At the tail of a racing quadcopter one rigid printed part, 300 a year, is to hold a 5.8 GHz antenna, a capacitor and two battery leads; the datum lies midway between the feet of two standoffs, 5 mm in diameter and 25 mm tall, at y = ±13.5 mm. The antenna, a 13 x 1.2 mm radiator on a 3.5 x 9 mm sleeve with a plug on its cable, points up and aft at 45 degrees with air around the radiator; the capacitor, 10 x 12.5 mm, already soldered, lies lengthwise 15.5 mm up, from 0.5 mm forward of the datum to 12 mm aft, with a groove 1.5 mm aft of the datum. The 4 mm leads run aft at y = ±5.5 mm, 7.7 mm up, and may be pulled with 20 N; a 2 mm plate on the standoffs ends 2 mm forward of the datum within 6.5 mm of the centre line, with an open notch in the middle of that edge, 6 mm wide and 4 mm deep, for the antenna's cable, but runs 5 mm aft of it beyond 8.5 mm, and the part comes down from above before the plate is slid in.

Everything is grouped on a 4 mm bar with a ring for each standoff. The part is PETG, filament-printed; crush ribs in the rings give the grip that a rigid bore lacks. A lip reaches over the plate's edge and stops the part from tipping.

The mast is 14 mm across and hollow, so the radiator stands in a 10 mm air chamber behind a 2 mm wall. The antenna goes in from the foot, tip first, until its sleeve meets a 1 mm web. Its plug then passes no bore.

The capacitor is soldered first, so its clip is open below and snaps down over it. The throat is 9.4 mm for the 10 mm can, and a rib lies in the can's groove.

The clip's jaws end in saddles on the battery leads, with a notch for a cable tie. A 20 N pull acts 7.8 mm below the jaws' thinnest section, two walls of 1.5 × 7.5 mm: 156 / 28 = 5.6 MPa. Higher up the walls curve in, and the pull twists them too: where they meet the bar it acts 9.4 mm off each wall's line, and 10 × 9.4 = 94 N mm gives up to 94 / 4.9 = 19 MPa in shear. PETG yields at about 25 MPa in shear, so the jaws hold, but with little to spare if the layers bond badly: pull the leads of the first print with 20 N.

The part in CadQuery (millimetres):

```python
"""Antenna holder. Drawn at its place in the frame: x is forward, y left, z up, and the brief's datum lies at (-27, 0, 13)."""

from math import radians, tan
import cadquery as cq

NUT_H = 2.4
POST_X, POST_Y = 27, 13.5
POST_D = 5
POST_H = 25
BOTTOM_T = 2
ARM_T = 5
MIDDLE_T = 3
TOP_T = 2
MAT_T = 3
Z_BOTTOM = MAT_T
Z_ARM = Z_BOTTOM + BOTTOM_T
Z_MIDDLE = Z_ARM + ARM_T
Z_DECK = Z_MIDDLE + MIDDLE_T
Z_TOP = Z_DECK + POST_H
Z_ROOF = Z_TOP + TOP_T
TOP_HALF = [(30, 0, 15), (33, 19.5, 5), (3, 14, 60), (-32, 19, 5), (-32, 8.5, 3.5), (-25, 6.5, 2)]
LEAD_IN = 0.3
BORE_PLAY, CRUSH, RIBS, RIB_ARC, RIB_RAMP, RIB_L = 0.35, 0.04, 3, 20, 0.8, 1.5
SLEEVE_BORE = POST_D + BORE_PLAY
MAST_X, MAST_Z, MAST_LEAN, MAST_D, MAST_L = -42.5, Z_ROOF + 14.5, 45, 14, 30  # centre of the upper face
MAST_BORE, MAST_SLIT, SLIT_DEPTH, CROSS_AT, CROSS_D = 4.3, 2, 12, 10.5, 3.5
MAST_WALL, WEB_T, WEB_HOLE = 2, 1, 2.5  # the mast is hollow, so that the radiator stands in air; the antenna's sleeve stops on the web
WHIP_AT = 1
WHIP_L = 13
CHOKE_D = 3.5
CHOKE_L = 9
BAR_H, HOLDER_FRONT, LIP_W, LIP_H, EYE_D = 4, -23, 12, 3, 9.4
LIP_PLAY, LIP_RIB_Y, LIP_RIB_D = 0.15, 4.5, 1  # two crush ribs under the lip nip the top plate
BAR_HALF = [(-23, 13.5), (-30.5, 15.5), (-36, 5)]
CAP_D = 10
CAP_L = 12.5
CAP_X = -39
CAP_Z = Z_DECK + 15.5
CLIP_WALL, CLIP_REAR, CLIP_BARB, CLIP_MOUTH, CLIP_LEAD_IN = 1.5, -30.5, 0.3, CAP_D + 0.4, 20  # the clip comes down over the can; lead-in in degrees
BEAD_AT = CAP_L - 2
BEAD_RIB = 0.3
SADDLE_L, SADDLE_IN, SADDLE_LOW, SADDLE_HIGH = 3.2, 3.4, 1.4, 3.5  # the clip's jaws end in saddles on the battery leads; heights over the leads' axes
LEAD_TIE_W = 2.5
LEAD_TIE_PLAY = 0.2
BOARD_T = 1.6
GROMMET_LIP = 1.3
Z_ESC_GROMMET = Z_DECK + NUT_H
Z_ESC = Z_ESC_GROMMET + GROMMET_LIP
TAB_H = 0.4
Z_TAB = Z_ESC + BOARD_T + TAB_H
TIE_T = 1
LEAD_D = 4
LEAD_Y, LEAD_Z = 5.5, Z_TAB + LEAD_D / 2


def both_sides(half):
    """A left half, from front to rear, and its mirror image."""
    return [*half, *[(x, -y, *rest) for x, y, *rest in reversed(half) if y]]


def outline(corners):
    """A wire through corners (x, y, radius)."""
    wire = cq.Wire.makePolygon([cq.Vector(x, y, 0) for x, y, _ in corners], close=True)
    for x, y, r in corners:
        corner = min(wire.Vertices(), key=lambda v: (v.Center() - cq.Vector(x, y, 0)).Length)
        wire = wire.fillet2D(r, [corner])
    return wire


def crush_ribs(d):
    """Ribs with a ramp at each end, for a bore about z that grips a diameter d."""
    wall, crest = (d + BORE_PLAY) / 2, d / 2 - CRUSH
    half = [(wall + CRUSH, RIB_L / 2 + RIB_RAMP), (crest, RIB_L / 2)]
    rib = (
        cq.Workplane("XZ")
        .polyline(both_sides(half)).close()
        .revolve(RIB_ARC, (0, 0, 0), (0, 1, 0))
        .rotate((0, 0, 0), (0, 0, 1), -RIB_ARC / 2)
    )
    ribs = rib
    for i in range(1, RIBS):
        ribs = ribs.union(rib.rotate((0, 0, 0), (0, 0, 1), i * 360 / RIBS))
    return ribs


MAST = cq.Plane(cq.Location((MAST_X, 0, MAST_Z), (0, -MAST_LEAN, 0)))  # z points out of the mast's face

z_bar, feed = Z_TOP - BAR_H, WHIP_AT + WHIP_L
r, outer, z_saddle = CAP_D / 2, LEAD_Y + LEAD_D / 2, LEAD_Z + SADDLE_LOW
barb = r - CLIP_BARB
z_barb = CAP_Z - (r ** 2 - barb ** 2) ** 0.5
z_mouth = z_barb - (CLIP_MOUTH / 2 - barb) / tan(radians(CLIP_LEAD_IN))
eyes = [(-POST_X, POST_Y), (-POST_X, -POST_Y)]
post_ribs, choke_ribs = crush_ribs(POST_D), crush_ribs(CHOKE_D)

holder = cq.Workplane(MAST).circle(MAST_D / 2).extrude(-MAST_L).edges(">Z").fillet(1)
holder = holder.cut(
    cq.Workplane("XY", origin=(MAST_X, 0, z_bar)).rect(2 * MAST_L, 2 * MAST_L).extrude(-MAST_L)
)

# lip over the top plate
lip = cq.Workplane("XY", origin=(HOLDER_FRONT - BAR_H, 0, Z_ROOF)).box(
    BAR_H, LIP_W, LIP_H, centered=(False, True, False)
)
bar = (
    cq.Workplane("XY", origin=(0, 0, z_bar))
    .polyline(both_sides(BAR_HALF)).close().extrude(BAR_H)
    .pushPoints(eyes).circle(EYE_D / 2).extrude(BAR_H)
    .pushPoints(eyes).circle(SLEEVE_BORE / 2).cutBlind(BAR_H)
)
holder = holder.union(lip).union(bar).cut(
    cq.Workplane("YZ", origin=(HOLDER_FRONT, 0, z_bar)).rect(2 * MAST_L, 2 * MAST_L).extrude(MAST_L)
)
for x, y in eyes:
    holder = holder.union(post_ribs.translate((x, y, z_bar + BAR_H / 2)))

# clip for the capacitor, open below
clip_plane = cq.Workplane("YZ", origin=(CLIP_REAR, 0, 0))
clip_l = HOLDER_FRONT - CLIP_REAR
jaw = (
    clip_plane
    .polyline([(r, CAP_Z), (r, z_saddle), (outer, z_saddle), (outer, z_mouth), (r + CLIP_WALL, CAP_Z)])
    .close().extrude(clip_l)
)
mouth_half = [(LEAD_Z, CLIP_MOUTH / 2), (z_mouth, CLIP_MOUTH / 2), (z_barb, barb), (CAP_Z, barb - BEAD_RIB)]
mouth = (
    cq.Workplane("YZ", origin=(CLIP_REAR, 0, 0))
    .polyline([(y, z) for z, y in both_sides(mouth_half)]).close().extrude(clip_l)
)
clip = (
    cq.Workplane("YZ", origin=(CLIP_REAR, 0, CAP_Z))
    .circle(r + CLIP_WALL).circle(r - BEAD_RIB).extrude(clip_l)
    .union(jaw)
    .union(jaw.mirror("XZ"))
    .cut(mouth)
)
holder = holder.union(clip)

end, rib, crest = HOLDER_FRONT - CAP_X, r - BEAD_RIB, 0.15
can = (
    cq.Workplane("XZ", origin=(CAP_X, 0, CAP_Z))
    .polyline([
        (0, 0), (end, 0), (end, r),
        (BEAD_AT + crest + BEAD_RIB, r), (BEAD_AT + crest, rib),
        (BEAD_AT - crest, rib), (BEAD_AT - crest - BEAD_RIB, r), (0, r),
    ])
    .close()
    .revolve(360, (0, 0, 0), (1, 0, 0))
)
holder = holder.cut(can)

# saddles
saddles = (
    cq.Workplane("YZ", origin=(HOLDER_FRONT, 0, LEAD_Z + (SADDLE_LOW + SADDLE_HIGH) / 2))
    .rarray(SADDLE_IN + outer, 1, 2, 1)
    .rect(outer - SADDLE_IN, SADDLE_HIGH - SADDLE_LOW)
    .extrude(-SADDLE_L)
)
leads = (
    cq.Workplane("YZ", origin=(HOLDER_FRONT, 0, 0))
    .pushPoints([(LEAD_Y, LEAD_Z), (-LEAD_Y, LEAD_Z)])
    .circle(LEAD_D / 2)
    .extrude(CLIP_REAR - HOLDER_FRONT)
)
# the tie lies in a notch of each jaw
tie_w = LEAD_TIE_W + LEAD_TIE_PLAY
tie = cq.Workplane("XY", origin=(HOLDER_FRONT - tie_w, 0, LEAD_Z + SADDLE_HIGH)).box(
    tie_w, 2 * outer, TIE_T + LEAD_TIE_PLAY, centered=(False, True, False)
)
holder = holder.union(saddles).cut(leads).cut(tie)

# room for the top plate's rear edge
top_plate = (
    cq.Workplane("XY")
    .add(outline(both_sides(TOP_HALF))).toPending()
    .offset2D(0.25)
    .extrude(TOP_T + LIP_PLAY)
    .translate((0, 0, Z_TOP))
)
lip_ribs = (
    cq.Workplane("YZ", origin=(HOLDER_FRONT - LEAD_IN, 0, Z_ROOF - CRUSH + LIP_RIB_D / 2))
    .rarray(2 * LIP_RIB_Y, 1, 2, 1)
    .circle(LIP_RIB_D / 2)
    .extrude(-RIB_L - RIB_RAMP)
)
holder = holder.cut(top_plate).union(lip_ribs)

holder = (
    holder
    .cut(cq.Workplane(MAST).circle(MAST_BORE / 2).extrude(-MAST_WALL))
    .cut(cq.Workplane(MAST).circle(WEB_HOLE / 2).extrude(-feed))
    .cut(cq.Workplane(MAST).moveTo(-MAST_D / 2, 0).rect(MAST_D, MAST_SLIT).extrude(-SLIT_DEPTH))
    .cut(
        cq.Workplane(MAST).workplane(offset=-MAST_WALL)
        .circle(MAST_D / 2 - MAST_WALL).extrude(-(feed - WEB_T - MAST_WALL))
    )
    # the antenna goes in from the foot, tip first: its plug passes no bore
    .cut(
        cq.Workplane(MAST).workplane(offset=-feed)
        .circle((CHOKE_D + BORE_PLAY) / 2).extrude(-(MAST_L + CHOKE_D - feed))
    )
)
for z in (-feed - RIB_L - RIB_RAMP, -feed - CHOKE_L + RIB_L + RIB_RAMP):
    place = cq.Location(MAST) * cq.Location((0, 0, z), (0, 0, 180))
    holder = holder.union(cq.Workplane(obj=choke_ribs.val().moved(place)))
holder = holder.cut(
    cq.Workplane("XZ", origin=MAST.toWorldCoords((1, 0, -CROSS_AT)))
    .circle(CROSS_D / 2).extrude(MAST_D, both=True)
)

# the bore's mouth is open toward the top plate's notch
holder = holder.cut(
    cq.Workplane("XY", origin=(HOLDER_FRONT - BAR_H / 2, 0, Z_TOP - BAR_H / 2))
    .box(BAR_H / 2, CHOKE_D, BAR_H / 2, centered=(False, True, False))
)

result = holder
```
